Closing the back of a servo motor, this bracket holds the rear bearing and carries the encoder and its cap. Datum: the housing's rear face, z rearward, in mm.

- Housing: bore 80, outline 90 square with notched corners. Eight grooves along the bore, rounded to 4.4 about the cap's screws and the tie bolts, leave room for the bolts and for screw bosses.
- Bearing 6201 (32 × 10), z -21 to -11, must slide; a wave washer behind it needs 1.7. Load: 85 N across, 140 N along.
- End turns and leads fill the space from 24 to 39 from the axis, forward of z -6.5.
- Encoder: face at z 5, pilot 25.98 × 2.5, body 67 across and notched over the sensor plug's passage, three M3 at radius 30 (55°, 180°, 300°).
- Cap: bore 75.4, O-ring 73 × 1.5, four M4 at (38, 23) and quarter turns.
- Four M4 tie bolts at (23, 38) and quarter turns, heads 7 × 2.6, below the cap's seat.
- A sensor plug needs a 6 mm passage at radius 29, 210°.
- 12,000 a year.

The bearing has to sit well forward of the plate, inside the ring of end turns. A hub 38 across therefore reaches in to z -21.5, with about 3 of wall round the 32 seat. The smaller 26 bore behind it takes the encoder's pilot and leaves a ledge 3 wide for the wave washer.

I die cast it in aluminium and machine the fits, faces and holes. Spigot and bearing seat are cut in one set-up, because their error goes straight into the rotor's air gap.

The plate is 5 thick. Tie-bolt heads sink 2.7, just under the surface, with 2.3 of metal left below them. Bosses 7 long give the cap's M4 screws 8 of thread.

A collar 75.1 across centres the cap. The O-ring's groove has a 73 root, so the 1.5 ring is squeezed by about a fifth. Four low ribs stiffen the plate round the hub without reaching the leads.

The part in CadQuery (millimetres):

```python
"""Rear bracket, built about the motor's axis, z rearward. The housing's rear face, the brief's datum, lies at z = 140."""

from math import cos, radians, sin, sqrt, tan
import cadquery as cq

FRAME = 90
HALF = FRAME / 2
LOBE, NOTCH_R, LOBE_R = 30, 5.5, 3  # the corner notches clear the heads of M6 mounting screws
STOCK = 0.5  # left on cast faces that are machined
EDGE = 0.5  # lead-in chamfers
CAST_R = 0.6  # inside corners of the die castings
BOLT_AT = (38, 23)  # each of the eight lobes holds a screw: tie bolts and cap screws take turns
BOSS_D, BOSS_H, BOSS_BLEND = 8, 7, 3.2
SPIGOT_D = 79.98
SPIGOT_H = 3
SPIGOT_BORE = 73
TAP_DRILL = {2: 1.6, 2.5: 2.05, 3: 2.5, 4: 3.3}
CLEAR = {2.5: 2.8, 3: 3.4, 4: 4.5}
BOSS_THREAD = 8
BOSS_DRILL = 9.5
RIB_W = 2.4
BODY_END = 140
REAR_T = 5
REAR_FACE = BODY_END + REAR_T
REAR_BEARING = (12, 32, 10, 18.4)  # 6201
REAR_BEARING_Z, WAVE_GAP = 119, 1.7  # the gap opens to 2.1 as the washer takes up the play of the front circlip and both bearings
REAR_SEAT_END = REAR_BEARING_Z + REAR_BEARING[2] + WAVE_GAP
REAR_HUB_D, REAR_HUB_Z, ENCODER_PILOT_D = 38, 118.5, 26
COLLAR_D, COLLAR_BORE, COLLAR_H = 75.1, 69, 4.5  # centres the cap
O_RING, O_GROOVE_Z, O_GROOVE_W = (73, 1.5), REAR_FACE + 1.2, 2
TIE_SINK_D, TIE_SINK = 7.6, 2.7
GROMMET_AT, GROMMET_HOLE = (29, 210), 6  # radius, angle; the hole passes the thermal switch's plug
BASE_SCREW_R = 30
BASE_SCREW_ANGLES = (55, 180, 300)


def slope(angle):
    return tan(radians(angle))


def polar(r, angle):
    return r * cos(radians(angle)), r * sin(radians(angle))


def quarters(x, y):
    """A point and its three copies, a quarter turn apart."""
    return [(x, y), (-y, x), (-x, -y), (y, -x)]


def level(z):
    return cq.Workplane("XY", origin=(0, 0, z))


CAP_SCREWS = quarters(*BOLT_AT)
TIE_BOLTS = quarters(*BOLT_AT[::-1])
BASE_SCREWS = [polar(BASE_SCREW_R, a) for a in BASE_SCREW_ANGLES]
GROMMET = polar(*GROMMET_AT)


def turned(points):
    """A solid of revolution from half a section through the axis, as (radius, z)."""
    return cq.Workplane("XZ").polyline(points).close().revolve(360, (0, 0, 0), (0, 1, 0))


def body_outline(inset=0.0):
    """The square with notched corners."""
    half, lobe = HALF - inset, LOBE - inset
    sides = zip(quarters(half, -lobe), quarters(half, lobe), quarters(lobe, lobe))
    points = [p for side in sides for p in side]
    return (
        cq.Sketch()
        .polygon([*points, points[0]])
        .vertices("not(>X or <X or >Y or <Y)")
        .fillet(NOTCH_R + inset)
        .reset()
        .vertices(">X or <X or >Y or <Y")
        .fillet(LOBE_R - inset)
        .reset()
    )


def spigot_outline(z):
    """A bracket's spigot, blended into its four screw bosses."""
    ring, boss, blend = SPIGOT_D / 2, BOSS_D / 2, BOSS_BLEND
    points = []  # ends of the arcs and points on them take turns
    for x, y in CAP_SCREWS:
        centre = cq.Vector(x, y, 0)
        out = centre.normalized()
        side = cq.Vector(-out.y, out.x, 0)
        along = ((ring + blend) ** 2 - (boss + blend) ** 2 + centre.Length ** 2) / (2 * centre.Length)
        across = sqrt((ring + blend) ** 2 - along ** 2)
        blends = [out * along - side * across, out * along + side * across]
        feet = [b.normalized() * ring for b in blends]
        necks = [centre + (b - centre).normalized() * boss for b in blends]
        middles = [b + (f + n - b * 2).normalized() * blend for b, f, n in zip(blends, feet, necks)]
        points += [feet[0], middles[0], necks[0], centre + out * boss,
                   necks[1], middles[1], feet[1], (out + side).normalized() * ring]
    path = level(z).moveTo(points[0].x, points[0].y)
    for through, end in zip(points[1::2], [*points[2::2], points[0]]):
        path = path.threePointArc((through.x, through.y), (end.x, end.y))
    return path.close()


def tapped_hole(size, thread, drill):
    """A blind hole under z = 0: the thread, the tap drill's further depth and its point."""
    core = TAP_DRILL[size] / 2
    return turned([(0, 0), (size / 2, 0), (size / 2, -thread), (core, -thread), (core, -drill), (0, -drill - core / slope(70))])


def rib(inner, outer, z, height):
    """A radial rib along +x that hangs from the level z."""
    tip, root = RIB_W / 2, RIB_W / 2 + height * slope(3)
    return (
        cq.Workplane("YZ", origin=(inner, 0, 0))
        .polyline([(-root, z), (root, z), (tip, z - height), (-tip, z - height)])
        .close()
        .extrude(outer - inner)
    )


# plate and spigot
rim = BODY_END - SPIGOT_H
body = level(BODY_END).placeSketch(body_outline(STOCK * slope(1))).extrude(REAR_T, taper=1)
body = body.union(spigot_outline(BODY_END).extrude(-SPIGOT_H))

# screw bosses: cast with draft, turned on the outside with the spigot
boss_r, boss_h = (BOSS_D + 0.7) / 2, BOSS_H - SPIGOT_H
boss = turned([(0, 0), (boss_r, 0), (boss_r - boss_h * slope(2), -boss_h), (0, -boss_h)])
for x, y in CAP_SCREWS:
    body = body.union(spigot_outline(BODY_END).extrude(-BOSS_H).intersect(boss.translate((x, y, rim))))

# hollow of the spigot
hollow = turned([(0, BODY_END), (SPIGOT_BORE / 2 - 0.3, BODY_END), (SPIGOT_BORE / 2, rim), (0, rim)])
body = body.cut(hollow.faces(">Z").edges().fillet(1))

# bearing hub
hub = REAR_HUB_D / 2
hub_body = turned([(0, BODY_END), (hub + 0.5, BODY_END), (hub - 0.3, REAR_HUB_Z), (0, REAR_HUB_Z)])
body = body.union(hub_body.faces("<Z").edges().fillet(0.8))
hub_foot = cq.selectors.BoxSelector(
    (-hub - 1, -hub - 1, BODY_END - 0.1), (hub + 1, hub + 1, BODY_END + 0.1), boundingbox=True
)
body = body.edges(hub_foot).fillet(1.5)

# ribs between hub and spigot
rib_tip = rim + 1.1
one_rib = rib(hub - 1, SPIGOT_BORE / 2 + 1.5, BODY_END + 0.5, SPIGOT_H - 0.6)
for angle in (45, 135, 225, 315):
    body = body.union(one_rib.rotate((0, 0, 0), (0, 0, 1), angle))


def joins_rib(edge):
    """Whether an edge lies where a rib meets the plate, the hub or the spigot."""
    c = edge.Center()
    on_rib = abs(abs(c.x) - abs(c.y)) < 2 and 10 < abs(c.x) < 27 and rim + 0.5 < c.z < BODY_END + 0.01
    return on_rib and not (edge.geomType() == "LINE" and c.z < rib_tip + 0.1)


body = body.edges().filter(joins_rib).fillet(CAST_R)

# the ribbed middle is flipped, so that the fillets' short corners lie clockwise of the ribs
middle = level(REAR_HUB_Z - 1).circle(SPIGOT_BORE / 2 + 1.5).extrude(REAR_FACE - REAR_HUB_Z + 2)
body = body.cut(middle).union(body.intersect(middle).mirror("XZ"))

# collar with its O-ring groove
root, groove_end = O_RING[0] / 2, O_GROOVE_Z + O_GROOVE_W
body = body.union(turned([
    (COLLAR_BORE / 2, REAR_FACE), (COLLAR_D / 2, REAR_FACE),
    (COLLAR_D / 2, O_GROOVE_Z), (root, O_GROOVE_Z), (root, groove_end), (COLLAR_D / 2, groove_end),
    (COLLAR_D / 2, REAR_FACE + COLLAR_H - 0.7), (COLLAR_D / 2 - 0.4, REAR_FACE + COLLAR_H),
    (COLLAR_BORE / 2, REAR_FACE + COLLAR_H),
]))

# encoder pilot and bearing seat
body = body.cut(turned([
    (0, REAR_FACE), (ENCODER_PILOT_D / 2 + EDGE, REAR_FACE), (ENCODER_PILOT_D / 2, REAR_FACE - EDGE),
    (ENCODER_PILOT_D / 2, REAR_SEAT_END), (REAR_BEARING[1] / 2, REAR_SEAT_END),
    (REAR_BEARING[1] / 2, REAR_HUB_Z + EDGE), (REAR_BEARING[1] / 2 + EDGE, REAR_HUB_Z), (0, REAR_HUB_Z),
]))

# screw holes and the grommet's hole
for x, y in CAP_SCREWS:
    body = body.cut(tapped_hole(4, BOSS_THREAD, BOSS_DRILL).translate((x, y, REAR_FACE)))
body = body.copyWorkplane(level(REAR_FACE)).pushPoints(TIE_BOLTS).cboreHole(CLEAR[4], TIE_SINK_D, TIE_SINK, REAR_T)
body = body.copyWorkplane(level(REAR_FACE)).pushPoints(BASE_SCREWS).hole(3, REAR_T)
body = body.copyWorkplane(level(REAR_FACE)).pushPoints([GROMMET]).hole(GROMMET_HOLE, REAR_T)

result = body
```
